- Frame of the left solder wire feeder: motor behind a wall, rollers in front. 200 a year.
- Datum: wire line (x 0), roller height (z 0), wall's front face. The wire runs downward, 14 mm ahead of the wall.
- Motor: axis x 8; 22 mm pilot, M3 on a 31 mm square, 24 mm shaft. The roller needs 1 to 20 mm ahead of the wall.
- Pinch lever: M4 pivot at x -8, z 24. It sweeps close to the wall, x -15 to -3, down to z -7.
- Its M6 thumb screw enters from the left at z 0, 5 mm ahead of the wall.
- Jam detector: M3 at x 7 and 17, z 30; 16 mm high; lead leaves upward at x 12.
- Wire guide above: 6.5 mm shank. Outlet below: M6.
- Spool arch behind: M4 at x ±26, z 35.
- A sheet cover closes front and sides, screwed at both sides.
- Pinch force 30 N.

Motor, lever and wire guides must keep their places to one another, so one milled block holds them all. It is a C in section: an 8 mm wall with 6 mm lips above and below, 68 mm wide, 76 high and 44 deep. The sides stay open for the cutter, and the cover closes them.

The 8 mm wall leaves 16 mm of motor shaft for the roller and gives full M4 threads. The lever sweeps over a motor screw, so those heads are sunk 3.5 mm.

On the left a post is left standing from x -15 outward. It holds the thumb screw's thread and stops the lever when it is backed off.

Guide and outlet sit in the lips on one line, so the wire runs straight through. Folded sheet would need separate nuts and blocks for these threads. I mill it from 6061 bar in two set-ups, make the holes in lips and sides in a jig, and anodise it.

The model, in CadQuery:

```python
"""Feeder body left. The wall's front face lies at y 439, and the front is toward -y."""

import cadquery as cq

PITCH = {3: 0.5, 4: 0.7, 5: 0.8, 6: 1, 8: 1.25}  # ISO 261 coarse threads
TAP_DRILL = {3: 2.5, 4: 3.3, 5: 4.2, 6: 5, 8: 6.8}
CLEAR = {3: 3.4, 4: 4.5, 5: 5.5, 6: 6.6, 8: 9}  # ISO 273 medium
HEAD_ROOM = {3: 6.2, 4: 7.8, 5: 9.5}


def grid(xs, ys):
    return [(x, y) for x in xs for y in ys]


def pair(half, middle=0):
    return middle - half, middle + half


SMALL_HOLES, SMALL_PILOT = grid(pair(15.5), pair(15.5)), 22  # NEMA 17
FEEDER_W = 68
FEEDER_Y = (403, 447)
FEEDER_SPAN = (-31, 45)
FEEDER_WALL, FEEDER_LIP, FEEDER_POST, WIRE_Y = 8, 6, (15, 428, 7), 425
ROLLER_D = 16
FEEDER_COVER_SCREW = (443, 26)
LEVER_PIVOT = 24
THUMB_Y = 434
DETECTOR_SCREWS, DETECTOR_LEAD, ARCH_SCREWS = [(-17, 30), (-7, 30)], (-12, 432), [(x, 35) for x in pair(26)]
GUIDE_SIZE = (15, 14, 6.5, 6)

FEEDER_FACE = FEEDER_Y[1] - FEEDER_WALL
side = -1

low, high = FEEDER_SPAN
post_x, post_y, post_z = FEEDER_POST
roller = -side * ROLLER_D / 2

body = (
    cq.Workplane("YZ")
    .polyline(
        [
            (FEEDER_Y[0], low),
            (FEEDER_Y[1], low),
            (FEEDER_Y[1], high),
            (FEEDER_Y[0], high),
            (FEEDER_Y[0], high - FEEDER_LIP),
            (FEEDER_FACE, high - FEEDER_LIP),
            (FEEDER_FACE, low + FEEDER_LIP),
            (FEEDER_Y[0], low + FEEDER_LIP),
        ]
    )
    .close()
    .extrude(FEEDER_W / 2, both=True)
)
post = cq.Workplane("XY").box(FEEDER_W / 2 - post_x, FEEDER_FACE - post_y, 2 * post_z)
body = body.union(post.translate((side * (post_x + FEEDER_W / 2) / 2, (post_y + FEEDER_FACE) / 2, 0)))

# Wall
front = cq.Workplane("XZ", origin=(0, FEEDER_FACE, 0))
body = (
    body.copyWorkplane(front)
    .pushPoints([(roller, 0)])
    .hole(SMALL_PILOT + 0.2, FEEDER_WALL)
    .copyWorkplane(front)
    .pushPoints([(roller + x, z) for x, z in SMALL_HOLES])
    .cboreHole(CLEAR[3], HEAD_ROOM[3], 3.5, FEEDER_WALL)
    .copyWorkplane(front)
    .pushPoints([(-roller, LEVER_PIVOT)] + ARCH_SCREWS)
    .hole(4, FEEDER_WALL)
    .copyWorkplane(front)
    .pushPoints([(side * x, z) for x, z in DETECTOR_SCREWS])
    .hole(3, FEEDER_WALL)
)

# Post
thumb = cq.Workplane("YZ", origin=(side * FEEDER_W / 2, THUMB_Y, 0))
body = body.cut(thumb.circle(3).extrude(-side * (FEEDER_W / 2 - post_x)))

# Lips
top = cq.Workplane("XY", origin=(0, 0, high))
body = (
    body.copyWorkplane(top)
    .pushPoints([(0, WIRE_Y)])
    .hole(GUIDE_SIZE[2], FEEDER_LIP)
    .copyWorkplane(top)
    .pushPoints([(side * DETECTOR_LEAD[0], DETECTOR_LEAD[1])])
    .hole(3.5, FEEDER_LIP)
)
body = body.cut(cq.Workplane("XY", origin=(0, WIRE_Y, low)).circle(3).extrude(FEEDER_LIP))

# Blind taps for the cover
for end in (-1, 1):
    screw = cq.Workplane("YZ", origin=(end * FEEDER_W / 2, *FEEDER_COVER_SCREW))
    body = body.cut(screw.circle(3 / 2).extrude(-end * 6))
    body = body.cut(screw.circle(TAP_DRILL[3] / 2).extrude(-end * (6 + 3 * PITCH[3])))

result = body
```
